An inverted 65 mm spray can, put in from above, stands in this part, which tips back 17° for loading.

Datum: the can's axis at the part's foot.
- Fixed backbone: inner faces 36.5 mm to each side, with 1 mm washers between.
- Plastic can seat inside: 66 mm wide, 43 mm high. The 5 mm pivot and stop screws enter its sides 3 mm ahead, 34 and 10 mm up, and must bear on the seat alone. Four M4 screws at 45° in front, 27 mm to each side, 10 and 30 mm up, draw it forwards and hold the solenoid's hood outside. Behind, a block 32 mm wide and 31 mm high runs out from the seat.
- A 22 mm wide lever comes out in front and swings up to 27 mm high at the front wall.
- Solenoid: base 37.5 mm ahead, two M4 threads 84.5 and 112.5 mm up.
- Lock: a sprung 5 mm pin on the backbone, drawn back 5 mm to release, from the right, 30 mm behind and 155 mm up, reaching to 32.5 mm from the axis. It must hold the part shut and open, with 50 N.
- Paint, solvent; 300 a year.

Flat faces suit everything that is screwed on, so the can stands in a folded octagon instead of a round tube. Its sides are 33.5 mm from the axis, 1 mm clear of the can. Over most of the height the rear gap is about 37 mm, too narrow for the can to fall out. At 190 mm high it guides the can well above the seat, and a slanted corner leads the can in.

Stainless 304, 1.5 mm thick, resists solvent and leaves 1.5 mm to the backbone for the washers. Six bends are made from the lips inward.

At the upper right the wall runs straight back as an ear to reach the lock pin. Two holes, 125 mm from the pivot and 17° apart, take the pin shut and open. They are 6.5 mm long towards the pivot and 5.6 mm wide across, so tolerances don't block the pin while play stays small. 50 N on 5 × 1.5 mm is 7 MPa.

Side holes of 6.2 mm let the 5 mm screws pass freely. The front is open up to 32 mm for the lever.

CAD program (CadQuery, mm):

```python
"""Cradle."""

from math import atan2, degrees, radians, sqrt, tan
import cadquery as cq

CLEAR = {3: 3.4, 4: 4.5, 5: 5.5, 8: 8.5, 10: 10.5}  # clearance holes
SHEET_T = 1.5
CAN_D = 65
CRADLE_H, CRADLE_R, CRADLE_FRONT, CRADLE_MOUTH, CRADLE_TILT = 190, CAN_D / 2 + 1, 36, 19, 17
EAR_X, EAR_Z = -42, 138
PIVOT_X = 3
PIVOT_Z = 34
STOP_Z = 10
PIVOT_PASS = 6.2
LOCK_X = -30
LOCK_Z = 155
LOCK_PIN = 5
SEAT_PLAY = 0.5
SEAT_Y = CRADLE_R - SEAT_PLAY
LEVER_PIN = 4
LEVER_PIN_Z = 5.5
LEVER_W = 22
SOLENOID_L = 64
SOLENOID_HOLES = 28
STROKE = 16
PLUNGER_OUT = 2
LINK_SCREW = (8, 35)
LINK_HEAD = (13, 5.5)
SPRING_Z = LEVER_PIN_Z + LEVER_PIN / 2 + 0.5 + LINK_HEAD[1]
CUP_TOP = SPRING_Z + LINK_SCREW[1]
SOLENOID_Z = CUP_TOP + STROKE + PLUNGER_OUT
HOOD_SCREW_Y = 27
HOOD_SCREW_Z = (10, 30)


def both_sides(points):
    return [*points, *[(x, -y) for x, y in reversed(points)]]


def facing(at, way, x_dir=(0, 0, 1)):
    return cq.Plane(cq.Vector(*at), cq.Vector(*x_dir), cq.Vector(*way))


DIAGONAL = sqrt(0.5)
TILT = (
    cq.Location((PIVOT_X, 0, PIVOT_Z))
    * cq.Location((0, 0, 0), (0, 1, 0), -CRADLE_TILT)
    * cq.Location((-PIVOT_X, 0, -PIVOT_Z))
)


def cradle_outline(r, front, mouth):
    """The cradle's octagon at r from the can's axis, from one lip round to the other."""
    line = r / DIAGONAL
    return both_sides([(mouth - line, mouth), (r - line, r), (line - r, r), (front, line - front)])


SIDE_SCREWS = [facing((PIVOT_X, side * SEAT_Y, z), (0, side, 0)) for z in (PIVOT_Z, STOP_Z) for side in (1, -1)]  # on the seat, z outward; they pass the cradle freely
HOOD_SCREWS = [facing((CRADLE_R / DIAGONAL - HOOD_SCREW_Y, side * HOOD_SCREW_Y, z), (1, side, 0)) for z in HOOD_SCREW_Z for side in (1, -1)]
SOLENOID_SCREWS = [facing((CRADLE_FRONT, 0, SOLENOID_Z + SOLENOID_L / 2 + s * SOLENOID_HOLES / 2), (-1, 0, 0)) for s in (-1, 1)]
FOLDED_HOLE = 4.8  # for M4 screws whose holes lie on different folds
LOCK_OPEN = (TILT.inverse * cq.Location((LOCK_X, 0, LOCK_Z))).toTuple()[0]
LEVER_SLOT = (LEVER_W + 1, 25, 32)  # the seat's slot: wide, high behind the can's axis, high ahead of it; the cradle's front is open to the last height

t, h = SHEET_T, SHEET_T / 2
knee = (CRADLE_R + h) * tan(radians(22.5)) - 3  # where the flat of the side wall is sure to lie

# the folded sheet, with an inside radius of one thickness and lips cut square
outside = cradle_outline(CRADLE_R + t, CRADLE_FRONT + t, CRADLE_MOUTH + h * DIAGONAL)
inside = cradle_outline(CRADLE_R, CRADLE_FRONT, CRADLE_MOUTH - h * DIAGONAL)
cradle = (
    cq.Workplane("XY")
    .polyline([*outside, *reversed(inside)])
    .close()
    .extrude(CRADLE_H)
    .edges("|Z")
    .edges(cq.selectors.BoxSelector((-20, -CRADLE_R - h, 0), (CRADLE_FRONT + h, CRADLE_R + h, CRADLE_H)))
    .fillet(t)
    .edges("|Z")
    .edges(">Y or <Y or >X")
    .fillet(2 * t)
)

# the ear takes the place of the upper lip on one side
cradle = cradle.cut(
    cq.Workplane("XY")
    .box(CAN_D, CAN_D, CRADLE_H, centered=False)
    .translate((-knee - CAN_D, -CAN_D, EAR_Z - 4))
)
ear = (
    cq.Workplane("XZ", origin=(0, -CRADLE_R, 0))
    .polyline([(-knee, EAR_Z), (EAR_X + 6, EAR_Z), (EAR_X, EAR_Z + 6), (EAR_X, CRADLE_H - 20), (-knee - 6, CRADLE_H), (-knee, CRADLE_H)])
    .close()
    .extrude(t)
)
cradle = cradle.union(ear)
for x, z in ((LOCK_X, LOCK_Z), (LOCK_OPEN[0], LOCK_OPEN[2])):
    cradle = cradle.cut(
        cq.Workplane("XZ", origin=(0, -CRADLE_R, 0))
        .pushPoints([(x, z)])
        .slot2D(LOCK_PIN + 1.5, LOCK_PIN + 0.6, degrees(atan2(z - PIVOT_Z, x - PIVOT_X)))
        .extrude(t)
    )

lip = facing((CRADLE_MOUTH - (CRADLE_R + h) / DIAGONAL, CRADLE_MOUTH, 0), (1, -1, 0), x_dir=(1, 1, 0))
cradle = cradle.cut(
    cq.Workplane(lip)
    .polyline([(-1, CRADLE_H - 26), (9, CRADLE_H + 1), (-1, CRADLE_H + 1)])
    .close()
    .extrude(t, both=True)
)  # leads the can in

for side in (1, -1):
    facet = facing((CRADLE_FRONT, side * (CRADLE_R / DIAGONAL - CRADLE_FRONT), 0), (side, 1, 0), x_dir=(-1, side, 0))
    cradle = cradle.cut(cq.Workplane(facet).rect(8, 2 * LEVER_SLOT[2]).extrude(2 * t, both=True))
cradle = cradle.cut(
    cq.Workplane("XY")
    .box(4 * t, 2 * (CRADLE_R / DIAGONAL - CRADLE_FRONT), 2 * LEVER_SLOT[2])
    .translate((CRADLE_FRONT, 0, 0))
)

for places, d in ((SIDE_SCREWS, PIVOT_PASS), (SOLENOID_SCREWS, CLEAR[4]), (HOOD_SCREWS, FOLDED_HOLE)):
    for place in places:
        cradle = cradle.cut(cq.Workplane(place).circle(d / 2).extrude(2 * t, both=True))

result = cradle
```
